- Face cover of a toy robot. It hides the lamps when they are off, shows them when lit, and lets the handset's infrared through.
- Coordinates (mm): x from the centre plane, v above the floor, z forward of the neck axis.
- Front head shell behind it: half-width 30.9 and depth 34.9 at v = 326; its top is at v = 357.6.
- Chin: fills the face below a line near v = 311, which rises to 314.5 for |x| under 6. The visor should lie flush with it, at half-width 32.7 when continued up to v = 326.
- Rear head shell: half-width 32.7 at the ears, behind z = 0.
- Ear plugs: 15.7 in diameter on a cross axis at v = 322, z = 0. They go on into the head, and their 18 heads rest at x ±37.2. They are plain, and are glued into the visor, not into the head.
- Load: thumbs, and falls onto the face.
- Needed: 60,000 a year.

The visor must pass light and infrared, yet look dark, and take a fall. Smoked PC does this; it is injection moulded.

The shell is 1.55 thick and stands 0.25 off the head. A middle band, 45 wide, is raised by 0.6. It runs down to the lower edge and stands proud of the chin there by as much; only beside it is the visor flush. That misses the brief, so the band must end above the edge: its rectangle must start at v = 317, not 305. The edge rises to v = 315.3 at the front, which leaves a flush strip of about 2 under the band. The lower edge follows the chin with a gap of 0.1 at z = 0, which draft opens to about 1.3 at the front.

No screw may show in a clear part, so the ear plugs hold it. At each side a 22 ring with a 15.8 bore stands out to x = 37.2, where the plug's head rests. The ring's front half grows out of the shell. Its rear half starts at x = 33.1, 0.4 outside the rear head shell, so the plug is surrounded all round and pins visor and head together.

The shell draws forward. The two bores lie across that direction, so two slides form them.

CAD program (CadQuery, mm):

```python
"""Visor."""

import math
import cadquery as cq

FRONT = 1
BACK = -1
DRAFT = 1.0
SKIN_DRAFT = 1.5
END_DRAFT = 0.8
DOME = 0.87  # under 1, a rounded end is fuller than an ellipse
FAR = 60  # beyond every skin
HEAD = [(300.9, -27.5, 27.5, 31.5), (307, -30, 30, 33.5), (314, -32, 32, 35.5), (326, -33.3, 33.3, 37.3), (360, -33, 33, 34)]
HEAD_FULLNESS, HEAD_START, HEAD_END = 2.2, (1.5, 0.96, 0.96), (35, 0.12, 0.12)
HELMET_INSET, FACE_INSET = 0.6, 2.4
VISOR_EDGE, VISOR_BAND = 311.5, 22.5
CHIN = [(36, 295), (36, VISOR_EDGE - 1.4), (6.8, VISOR_EDGE - 0.2), (6, 314.5)]
EAR_V, EAR_RING, EAR_BORE, EAR_IN, EAR_OUT = 322, 22, 15.8, 33, 37.2


def section(v, u0, u1, deep, past, lean, tilt):
    """Half a full-bodied ellipse on the parting, its flanks run on past it. They lean in, and its plane tilts, for draft."""
    middle, half = (u0 + u1) / 2, (u1 - u0) / 2
    lean = min(lean, 0.6 * half / deep)
    fine = []
    for k in range(241):
        c = math.cos(k * math.pi / 240)
        z = deep * math.sin(k * math.pi / 240) ** (2 / HEAD_FULLNESS) if 0 < k < 240 else -past
        fine.append((middle + (half - lean * z) * math.copysign(abs(c) ** (2 / HEAD_FULLNESS), c), z))
    run = [0]
    for a, b in zip(fine, fine[1:]):
        run.append(run[-1] + math.dist(a, b))
    flat = [fine[0]]
    for k in range(1, 12):
        s = run[-1] * k / 12
        i = sum(r <= s for r in run) - 1
        t = (s - run[i]) / (run[i + 1] - run[i])
        flat.append(tuple(p + (q - p) * t for p, q in zip(fine[i], fine[i + 1])))
    flat.append(fine[-1])
    points = [cq.Vector(u, v + tilt * z, z) for u, z in flat]
    ways = [cq.Vector(-lean, tilt * up, up).normalized() * (run[-1] / 12) for up in (1, -1)]
    curve = cq.Edge.makeSpline(points, tangents=ways, parameters=list(range(13)), scale=False)
    return cq.Wire.assembleEdges([curve, cq.Edge.makeLine(points[-1], points[0])])


def evened(rows, count):
    """Rows at even steps, on curves that pass through the given ones and never overshoot them."""
    steps = [math.hypot(b[0] - a[0], max(abs(q - p) for p, q in zip(a[1:], b[1:]))) for a, b in zip(rows, rows[1:])]
    rates = [[(q - p) / h for p, q in zip(a, b)] for a, b, h in zip(rows, rows[1:], steps)]
    slopes = [rates[0], *([2 * p * q / (p + q) if p * q > 0 else 0 for p, q in zip(a, b)] for a, b in zip(rates, rates[1:])), rates[-1]]
    out = []
    for i in range(count):
        s, k = i * sum(steps) / (count - 1), 0
        while k < len(steps) - 1 and s > steps[k]:
            s, k = s - steps[k], k + 1
        t, h = s / steps[k], steps[k]
        out.append([
            (1 + 2 * t) * (1 - t) ** 2 * a + t * (1 - t) ** 2 * h * p + t * t * (3 - 2 * t) * b + t * t * (t - 1) * h * q
            for a, b, p, q in zip(rows[k], rows[k + 1], slopes[k], slopes[k + 1])
        ])
    return out


def rounded(rows, tip, length, width_left, depth_left):
    """The rows drawn in toward one tip, along a full quarter ellipse."""
    first, out = math.asin(min(width_left, depth_left, 0.35)), []
    for v, u0, u1, deep in rows:
        cosine = math.cos(first) * max(1 - abs(v - tip) / length, 0) ** (1 / DOME)
        gone = (1 - (1 - cosine**2) ** (DOME / 2)) / (1 - math.sin(first) ** DOME)
        narrower = (u1 - u0) / 2 * (1 - width_left) * gone
        out.append((v, u0 + narrower, u1 - narrower, deep * (1 - (1 - depth_left) * gone)))
    return out


def shrunk(rows, inset):
    """The rows of a skin that lies inset inside the given one: each of its three edges is the envelope of circles along the old edge."""
    v0, v1, out = rows[0][0] + inset, rows[-1][0] - inset, []
    for k in range(61):
        v = v0 + (v1 - v0) * (0.5 - 0.4995 * math.cos(math.pi * k / 60))
        near = [(r, math.sqrt(inset**2 - (r[0] - v) ** 2)) for r in rows if abs(r[0] - v) < inset]
        out.append((v, max(r[1] + d for r, d in near), min(r[2] - d for r, d in near), min(r[3] - d for r, d in near)))
    return out


def form(inset=0, past=0):
    """The front half of the head, moved inward by inset; a room reaches past the parting."""
    rows = evened(HEAD, 2000)
    rows = rounded(rounded(rows, rows[0][0], *HEAD_START), rows[-1][0], *HEAD_END)
    rows = evened(shrunk(rows, inset) if inset else rows, min(max(round((rows[-1][0] - rows[0][0]) / 3), 12), 26))
    sections = []
    for k, row in enumerate(rows):
        a, b = rows[max(k - 1, 0)], rows[min(k + 1, len(rows) - 1)]
        steep = min(math.hypot(1, max(abs(b[1] - a[1]), abs(b[2] - a[2])) / (b[0] - a[0])), 3)
        tilt = math.tan(math.radians(END_DRAFT)) * (1 - 2 * k / (len(rows) - 1))
        sections.append(section(*row, past + 1, math.tan(math.radians(SKIN_DRAFT)) * steep, tilt))
    room = cq.Workplane("XY", origin=(0, 330, -past)).box(2 * FAR, 2 * FAR, 2 * FAR, centered=(True, True, False))
    return cq.Workplane(obj=cq.Solid.makeLoft(sections)).intersect(room)


def ear_rings(start, side):
    """Half a ring on each ear, on one side of the parting. Wide ends are crowned, for draft."""
    r, slope = EAR_RING / 2, math.tan(math.radians(DRAFT))
    root, tip = start - r * slope, EAR_OUT + (r - 0.8) * slope
    ring = (
        cq.Workplane("XY", origin=(0, EAR_V, 0))
        .polyline([(-root, 0), (-root, 2), (-start, r), (0.8 - EAR_OUT, r), (-EAR_OUT, r - 0.8), (-tip, 2), (-tip, 0)])
        .close()
        .revolve(180, (0, 0, 0), (side, 0, 0))
    )
    return ring.union(ring.rotate((0, EAR_V, 0), (0, EAR_V, 1), 180))


def visor_edge(gap=0.2):
    """The chin's outline with a gap around it, widening toward the front by the draft."""
    corners = CHIN + [(-u, v) for u, v in reversed(CHIN)]
    chin = cq.Wire.makePolygon([cq.Vector(u, v, 0) for u, v in corners], close=True)
    wider = gap + (FAR + 1) * math.tan(math.radians(DRAFT))
    first = chin.offset2D(gap, "intersection")[0].translate(cq.Vector(0, 0, -1))
    last = chin.offset2D(wider, "intersection")[0].translate(cq.Vector(0, 0, FAR))
    return cq.Workplane(obj=cq.Solid.makeLoft([first, last], True))


narrowing = 2 * (FAR + 1) * math.tan(math.radians(DRAFT))
band = (
    cq.Workplane("XY", origin=(0, (305 + 370) / 2, -1))
    .rect(2 * VISOR_BAND, 370 - 305)
    .workplane(offset=FAR + 1)
    .rect(2 * VISOR_BAND - narrowing, 370 - 305 - narrowing)
    .loft(ruled=True)
)
bore = (
    cq.Workplane(cq.Plane(origin=(-45, EAR_V, 0), xDir=(0, 0, -1), normal=(1, 0, 0)))
    .circle(EAR_BORE / 2)
    .extrude(90)
)

visor = (
    form(HELMET_INSET)
    .union(form().intersect(band))
    .cut(visor_edge())
    .union(ear_rings(28.3, FRONT))
    .cut(form(FACE_INSET - 0.25, 1))
    .union(ear_rings(EAR_IN + 0.1, BACK))
    .cut(bore)
)

result = visor
```
